This case holds a worm against the wheel that tilts a water monitor's barrel, packed in grease. Datum: worm axis, level with the wheel; z up along the worm, x towards the wheel's axis, y inboard from the wheel's middle.

- Wheel: axis at x 73, 124 across, hub 24 wide.
- Round its axis: a fixed collar, 117.92 across, y −24 to −12.5; a turning shield with O-ring, 127.5 across, y 12 to 20.
- Worm: 30 across, bearings 15×32×9 at z −97 to −88 and 39 to 48, the upper on a 0.3 shim; seal 12×24×7 ending at z 64.
- Motor plate at z −99: M5 on 34 square.
- Cap at z 64: M5 at x −25, y ±13.
- Bracket at y 23: M6 at x −25, z −55, −12, 30.
- Two stop lugs on the barrel's hub swing past at y 23 to 31, out to 81.3 from the wheel's axis; the hub has 0.5 end play each way.

The worm pushes with 2.5 kN, 5 kN against a stop. Spray outside. 60 a year.

What matters is the 73 mm between worm and wheel, so both bores go into one block of 6061-T6, milled without a joint between them.

The wheel runs in a cup of 128 mm bore, 2 mm clear of its teeth. The shield's O-ring seals in the same bore, past a chamfer that leads it in. The cup's floor is 10.5 mm thick and bored 118 mm. It sits on the fixed collar, which sets the centre distance; the three bracket screws keep the case from turning on it.

The worm's bore is 32.02 mm and open at the motor end, so worm and bearings go in from there. At the top it narrows to 24 mm for the seal. The step takes the worm's upward thrust from the bearing's outer ring, which presses through the shim from 27.2 to 32 mm across: 5,000 N on 223 mm² is 22 MPa.

The block is 46 mm thick, which leaves 7 mm of wall beside the worm's bore. A 6 mm port at the back takes a grease nipple.

A face at y 23 all over would leave the stop lugs no gap, and the hub's end play would drive them up to 0.5 mm into it. So that face is milled 1 mm lower, to y 22, within 83 mm of the wheel's axis, and the lugs still clear it by 0.5 mm at the end of the play. This leaves 6 mm of wall over the worm's bore there, and the bracket's screws keep their seat.

The part in FreeCAD (millimetres):

```python
"""Worm case."""

import math
import FreeCAD as App
import Part
from FreeCAD import Vector

X, Y, Z = Vector(1, 0, 0), Vector(0, 1, 0), Vector(0, 0, 1)
SIDES = (1, -1)
PITCH = {3: 0.5, 4: 0.7, 5: 0.8, 6: 1, 8: 1.25, 10: 1.5, 12: 1.75, 16: 2, 20: 2.5}
TIGHT = 0.02
LEAD_IN = 1.2
MOUTH_Y = 80
MODULE = 2
WORM_TEETH = 60
WORM_PD = 26
WORM_HUB = 24
SHIM = 0.3
WORM_CENTRES = (MODULE * WORM_TEETH + WORM_PD) / 2
WORM_SEAL = (12, 24, 7)
WORM_BEARING = (15, 32, 9)
WORM_SEAT = 39
CASE_END = 64
CASE_HALF = 23
CASE_BACK = 34
TILT_TAIL = 99
TILT_WHEEL_Y = MOUTH_Y - 0.5 - WORM_HUB / 2
CASE_HOLES = 34
CASE_SCREWS, CASE_SCREW_X, GUARD_BORE, GUARD_D, GUARD_EDGE = (-55, -12, 30), 25, 128, 140, 20
CASE_PILOT = (118, 11.5)
LUG_RELIEF = (166, 1)  # diameter and depth of the relief past which the barrel's stop lugs swing
CASE_CAP_SCREWS = [(-25, -13), (-25, 13)]
CORNER = 12


def corners_of(length, width):
    return [(a * length / 2, b * width / 2) for a in SIDES for b in SIDES]


def drilled(mouths, diameter, depth):
    """Holes from each mouth, a point and the direction out of the piece."""
    return [Part.makeCylinder(diameter / 2, depth + 0.5, point - out * depth, out) for point, out in mouths]


def tapped(mouths, size, depth):
    """Blind threads, drilled two pitches deeper."""
    return drilled(mouths, size, depth) + drilled(mouths, size - PITCH[size], depth + 2 * PITCH[size])


def lead_in(mouth, diameter, size=LEAD_IN):
    """The chamfer that takes an O-ring or a bush into a bore."""
    point, out = mouth
    return [Part.makeCone(diameter / 2 - 1, diameter / 2 + size, size + 1, point - out * (size + 1), out)]


def on_z(spots, z, way=1):
    return [(Vector(a, b, z), Z * way) for a, b in spots]


def worm_bore(tail):
    """The worm's bore and the threads for its motor plate."""
    mouth = on_z([(0, 0)], -tail, -1)
    return (
        drilled(mouth, WORM_BEARING[1] + TIGHT, tail + WORM_SEAT + WORM_BEARING[2] + SHIM)
        + drilled(mouth, WORM_SEAL[1], tail + CASE_END)
        + tapped(on_z(corners_of(CASE_HOLES, CASE_HOLES), -tail, -1), 5, 12)
    )


def side_profile():
    """The side of the case: the worm's housing run into the round guard."""
    y = -CASE_HALF
    guard_r = GUARD_D / 2
    reach = guard_r + CORNER
    guard = Vector(WORM_CENTRES, y, 0)

    # centres of the two rounded inner corners, below and above the guard
    low_x = CASE_HALF + CORNER
    low = Vector(low_x, y, -math.sqrt(reach**2 - (WORM_CENTRES - low_x) ** 2))
    high_z = CASE_END + CORNER
    high = Vector(WORM_CENTRES - math.sqrt(reach**2 - high_z**2), y, high_z)

    low_line = low - X * CORNER
    low_guard = guard + (low - guard) * (guard_r / reach)
    high_line = high - Z * CORNER
    high_guard = guard + (high - guard) * (guard_r / reach)

    def corner(centre, start, end):
        middle = (start - centre) + (end - centre)
        middle = centre + middle * (CORNER / middle.Length)
        return Part.Arc(start, middle, end).toShape()

    tail_back = Vector(-CASE_BACK, y, -TILT_TAIL)
    tail_front = Vector(CASE_HALF, y, -TILT_TAIL)
    end_back = Vector(-CASE_BACK, y, CASE_END)
    return Part.Face(Part.Wire([
        Part.LineSegment(tail_back, tail_front).toShape(),
        Part.LineSegment(tail_front, low_line).toShape(),
        corner(low, low_line, low_guard),
        Part.Arc(low_guard, guard + X * guard_r, high_guard).toShape(),
        corner(high, high_guard, high_line),
        Part.LineSegment(high_line, end_back).toShape(),
        Part.LineSegment(end_back, tail_back).toShape(),
    ]))


mouth = (Vector(WORM_CENTRES, CASE_HALF, 0), Y)
guard_edge = (Vector(WORM_CENTRES, GUARD_EDGE, 0), Y)

part = side_profile().extrude(Y * (2 * CASE_HALF))

cuts = drilled([mouth], CASE_PILOT[0], 2 * CASE_HALF + 1)
cuts += drilled([mouth], GUARD_BORE, CASE_HALF + MOUTH_Y - TILT_WHEEL_Y)
cuts += drilled([mouth], GUARD_BORE + 6, CASE_HALF - GUARD_EDGE)
cuts += drilled([mouth], *LUG_RELIEF)
cuts += lead_in(guard_edge, GUARD_BORE)
cuts.append(Part.makeBox(GUARD_D, CASE_HALF, 2 * TILT_TAIL, Vector(CASE_HALF, GUARD_EDGE, -TILT_TAIL)))
cuts += drilled([(Vector(-CASE_BACK, 0, 0), X * -1)], 6, CASE_BACK - 14)
cuts += worm_bore(TILT_TAIL)
cuts += tapped([(Vector(-CASE_SCREW_X, CASE_HALF, z), Y) for z in CASE_SCREWS], 6, 14)
cuts += tapped(on_z(CASE_CAP_SCREWS, CASE_END), 5, 12)

for tool in cuts:
    part = part.cut(tool)

result = part.removeSplitter()
Part.show(result)
```
